An elastic cord pulls on the tail of each of a robot's two climbing arms to raise them. Each arm needs a point for the cord's hook.

- The arm is 12 mm plywood. The anchor stands on its outer face, over a 9 mm hole that is countersunk to 18 mm on the inner face.
- The hook is 8 mm thick and pulls with 210 N, along the arm's face.
- The arm turns through 60 degrees while the cord keeps roughly its direction, so the hook must be free to swing.
- The hook must not slip off when the cord goes slack or is jerked, yet students must be able to unhook it.
- Indoor use, handled often.
- Two a year.

The hook swings best on a round neck, and a larger head keeps it there. The neck is 24 mm across and 11 mm long, 3 mm more than the hook's thickness. The head is a 40 mm hexagon, so even at its flats it stands 8 mm proud of the neck, as much as the hook is thick.

The anchor is turned from hexagon bar in free-cutting steel, which gives the head its flats without milling. A spanner can hold it there while the screw is tightened. Steel resists the rubbing hook, and zinc plating keeps off rust.

An M8 thread, 16 mm deep, takes a countersunk screw from the arm's inner face. The pull acts in the middle of the neck, 5.5 mm from the plywood, so it tips the anchor with only 210 x 5.5 = 1.2 N m. The outer end is bevelled in two steps down to 16 mm across, which removes the sharp corners there. Left square, the head's edges and six corners on the side toward the arm would be sharp too, just where fingers reach in to unhook the cord, 11 mm from the plywood. So a 45 degree bevel is turned there along with the neck. It takes 0.5 mm off the edge at the middle of each flat and 3.6 mm at the corners, and leaves a flat shoulder 7.5 mm wide to hold the hook.

The part in build123d (millimetres):

```python
"""Cord anchor. Hexagon head; the shock cord hooks on its neck."""

from build123d import *

TAP_DRILL, TAP_RUN = {4: 3.3, 5: 4.2, 6: 5, 8: 6.8}, 4
ANCHOR_AF = 40
ANCHOR_NECK_D = 24
ANCHOR_NECK = 11
ANCHOR_L = 30
ANCHOR_TAP = 16
EDGE = 0.5
BOTTOM = (Align.CENTER, Align.CENTER, Align.MIN)
CUT = Mode.SUBTRACT


def hexagon(af, z=0):
    with BuildSketch(Plane.XY.offset(z), mode=Mode.PRIVATE) as section:
        RegularPolygon(af / 2, 6, major_radius=False)
    return section.sketch


def half_section(points):
    """The half section (r, z) of a turned piece, to be revolved about z."""
    with BuildSketch(Plane.XZ, mode=Mode.PRIVATE) as section:
        with BuildLine():
            Polyline(points, close=True)
        make_face()
    return section.sketch


ANCHOR_RIM = [(ANCHOR_AF / 2 - EDGE, ANCHOR_NECK), (ANCHOR_AF / 2 + 4, ANCHOR_NECK + 4 + EDGE)]      # bevel toward the arm, where fingers reach in
ANCHOR_CROWN = [(ANCHOR_AF / 2 + 4, ANCHOR_L - 11), (ANCHOR_AF / 2 - 3, ANCHOR_L - 4), (ANCHOR_AF / 2 - 12, ANCHOR_L)]

with BuildPart() as anchor:
    extrude(hexagon(ANCHOR_AF), ANCHOR_L)
    outline = [(0, 0), (ANCHOR_NECK_D / 2, 0), (ANCHOR_NECK_D / 2, ANCHOR_NECK), *ANCHOR_RIM, *ANCHOR_CROWN, (0, ANCHOR_L)]
    revolve(half_section(outline), Axis.Z, mode=Mode.INTERSECT)
    Cylinder(4, ANCHOR_TAP, align=BOTTOM, mode=CUT)             # M8
    Cylinder(TAP_DRILL[8] / 2, ANCHOR_TAP + TAP_RUN, align=BOTTOM, mode=CUT)

result = anchor.part
```
